The dust bin of a robot vacuum cleaner needs a cover that comes off by hand for emptying, seals in between, and serves to lift the bin out.

Datum: centre of the bin's rim, z = 0, up positive.
- The rim is 136 x 70 mm with 6 mm corners and a 1.8 mm wall. A 1 mm soft foam gasket lies on it and should be squeezed to 0.7 mm.
- In the middle of both short sides, a ledge 10 mm wide stands out to x = ±69.1. Its underside is at z = -10.
- Filter and screen stand inside from y = 12.9 to 30.1. They end at z = -0.3 and must not rise.
- The robot's closed lid passes 11.2 mm above the rim. It must keep the bin from rising, as foam under the bin pushes up with 1.5 N.
- In the robot, ledges and catches stand in notches 16 mm wide, which reach out to x = ±71.5 and down to z = -16.

The full bin weighs about 0.2 kg. It is opened weekly, in dust, and rinsed. 50,000 a year.

Weekly opening by hand calls for catches that spring, so I mould the cover in ABS in one piece.

The plate is 1.8 mm thick. A 3 mm deep spigot inside the rim centres it. Two arms, 10 mm wide and 1.4 mm thick, but only 1.1 mm in the middle, where the windows cut into them, snap under the ledges and hold the plate 0.7 mm above the rim, which gives the gasket its squeeze. The barbs deflect by 0.9 mm over 10.7 mm of arm: 1.5 x 1.4 x 0.9 / 10.7² = 1.7% strain. That is near what ABS bears often, so it needs a life test. The arms end 4 mm below the barbs' catching faces, which gives a fingernail a hold.

A window over each barb lets the tool form it without slides.

Two ribs under the plate end 0.3 mm above filter and screen and keep them down. The grip on top is 50 mm long and 6 mm wide, cored out, and ends 10.9 mm above the rim. It so stops the bin at the lid after some 0.3 mm of rise.

The model, in build123d:

```python
"""Bin cover. Here z = 0 is the plate's underside, 0.7 mm above the bin's rim."""

from build123d import *

RIB = 1.4
GAP = 0.3
DRAFT = 1.0
DEEP_DRAFT = 0.6
BIN_W = 136
BIN_L = 70
BIN_WALL = 1.8
FILTER_BACK = 30.1
FILTER_W = 128
FILTER_T = 15
SCREEN_T = 2.2
COVER_GAP = 0.7
CATCH_W, CATCH_DROP, CATCH_LEDGE, BIN_GRIP = 10, 10, 1.0, 10.2


def both(points):
    """The points on the right, then their mirror images on the left."""
    return [(side * x, y) for side in (1, -1) for x, y in points]


def oblongs(points, width, length, r=0):
    with BuildSketch() as sketch:
        with Locations(*points):
            RectangleRounded(width, length, r) if r else Rectangle(width, length)
    return sketch.sketch


def drafted(outline, z0, z1, draft=DRAFT):
    """The outline, true at z0, narrowing by the draft toward z1."""
    faces = [face if face.normal_at().Z > 0 else -face for face in outline.faces()]
    solids = extrude(faces, amount=abs(z1 - z0), taper=draft, mode=Mode.PRIVATE).solids()
    return [Pos(0, 0, z0) * (solid if solid.center().Z * (z1 - z0) > 0 else solid.mirror(Plane.XY)) for solid in solids]


def pad(outline, z0, z1, draft=DRAFT):
    add(drafted(outline, z0, z1, draft))


def pocket(outline, z0, z1, draft=DRAFT):
    add(drafted(outline, z0, z1, draft), mode=Mode.SUBTRACT)


def bin_outline(grow=0.0):
    return oblongs([(0, 0)], BIN_W + 2 * grow, BIN_L + 2 * grow, 6 + grow)


arm, barb, under = BIN_W / 2 + CATCH_LEDGE + GAP, BIN_W / 2 + CATCH_LEDGE - 0.8, -CATCH_DROP - COVER_GAP
with BuildPart() as cover:
    pad(bin_outline() + oblongs([(0, 0)], 2 * arm + 2.9, CATCH_W + 4), 0, BIN_WALL)
    # spigot
    pad(bin_outline(-BIN_WALL - 0.15), 0, -3)
    pocket(bin_outline(-BIN_WALL - 1.45), -3, 0)
    pad(oblongs(both([(FILTER_W / 4, FILTER_BACK - (FILTER_T + SCREEN_T) / 2)]), RIB, FILTER_T + SCREEN_T), 0, -COVER_GAP)  # they hold filter and screen down
    # catches that a fingernail springs open, each with a window over its barb
    pad(oblongs(both([(arm + 0.7, 0)]), 1.4, CATCH_W), 0, under - 4, DEEP_DRAFT)
    with BuildSketch(Plane.XZ):
        Polygon((arm + 0.4, under), (barb, under), (barb, under - 0.9), (arm + 0.4, under - 3.5), align=None)
        mirror(about=Plane.YZ)
    extrude(amount=3, both=True)
    pocket(oblongs(both([(arm - 0.65, 0)]), 1.9, 6.8), BIN_WALL, under, DEEP_DRAFT)
    # grip, on which the shut lid bears
    pad(oblongs([(0, 0)], 50, 6, 2.9), BIN_WALL, BIN_GRIP)
    pocket(oblongs([(0, 0)], 47, 3, 1.4), 0, BIN_GRIP - 1.5)

result = cover.part
```
